A cylinder pushes up a hinged arm from below. Two of these hang under the arm and hold the pin through the cylinder's upper eye. Shifting them along the arm sets its level position.

The datum is the pin's axis, with the arm level.
- Pin: 32 mm across. Its retaining rings expect lugs 32 mm thick.
- Seat under the arm: flat, 51 mm above the axis, with M16 threads 55 mm to each side along the arm.
- Washers for these screws are 30 mm across.
- End blocks on the seat stand 200 mm apart. Each has an M12 adjusting screw, 12 mm below the seat, pointing at the lug.
- Adjustment: 4 mm each way.
- Thrust: 7.8 kN on each lug, at 44° to the arm when level and 17.5° when raised.
- 80 a year are needed.

With the arm raised, the thrust runs almost along it: 7.8 kN × cos 17.5° = 7.4 kN. Clamping alone should hold that, but any slip would spoil the level, so the adjusting screws bear on solid ends. The base is 150 mm long and 24 mm thick, and the screws meet it at mid-height. It leaves 25 mm to each end block.

Two slots, 25.5 × 17.5 mm, let the M16 screws stay put while the lug moves 4 mm each way. The long base also resists tipping: 7.4 kN × 51 mm, with the far screw 130 mm from the opposite edge, gives under 3 kN.

The head has a 27 mm radius, for 11 mm of metal round the bore. Its flanks widen to 64 mm at the base, with 4.5 mm fillets. That is as wide as the washers allow at the end of the adjustment.

The lug is milled from S355, 32 mm thick, with a 1 mm lead-in at the bore.

The model, in CadQuery:

```python
"""Eye lug, drawn lying on its side: the pin's axis is z, and the seat under the arm is toward +y."""

import math
import cadquery as cq

CLEAR = {3: 3.4, 4: 4.5, 5: 5.5, 6: 6.6, 8: 9, 10: 11, 12: 13.5, 16: 17.5}  # ISO 273
OUTER_Z = (-76, 12)
EYE_AT = (772, -144)
EYE_D = 32
EYE_LUG_T, EYE_LUG_R, EYE_LUG_L, EYE_LUG_BASE, EYE_LUG_SCREWS = 32, 27, 150, 24, (-55, 55)
SEAT_T = 17
TRIM = 4  # each way, 0.3 degrees of the arm


def ear(height, half_foot):
    """Where the side of a lug round a pin at the origin, which widens to its foot at v = height, leaves the round."""
    touch = math.atan2(height, half_foot) - math.acos(EYE_LUG_R / math.hypot(height, half_foot))
    return EYE_LUG_R * math.cos(touch), EYE_LUG_R * math.sin(touch)


EYE_LUG_H = OUTER_Z[0] - SEAT_T - EYE_AT[1]

neck = EYE_LUG_H - EYE_LUG_BASE
half_foot = 32
u, v = ear(neck, half_foot)

part = (
    cq.Workplane("XY")
    .moveTo(u, v)
    .lineTo(half_foot, neck)
    .lineTo(EYE_LUG_L / 2, neck)
    .lineTo(EYE_LUG_L / 2, EYE_LUG_H)
    .lineTo(-EYE_LUG_L / 2, EYE_LUG_H)
    .lineTo(-EYE_LUG_L / 2, neck)
    .lineTo(-half_foot, neck)
    .lineTo(-u, v)
    .threePointArc((0, -EYE_LUG_R), (u, v))
    .close()
    .extrude(EYE_LUG_T / 2, both=True)
    .edges("|Z")
    .filter(lambda e: abs(e.Center().y - neck) < 0.01 and abs(e.Center().x) < EYE_LUG_L / 4)
    .fillet(4.5)  # the cutter's radius in a sharp corner
)

# the pin's hole, with a 45 degree chamfer in its mouth
part = part.faces(">Z").workplane(origin=(0, 0, 0)).cskHole(EYE_D, EYE_D + 2 * 1, 90)

slots = (
    cq.Workplane("XZ", origin=(0, EYE_LUG_H, 0))
    .pushPoints([(x, 0) for x in EYE_LUG_SCREWS])
    .slot2D(CLEAR[16] + 2 * TRIM, CLEAR[16])
    .extrude(EYE_LUG_BASE)
)

result = part.cut(slots)
```
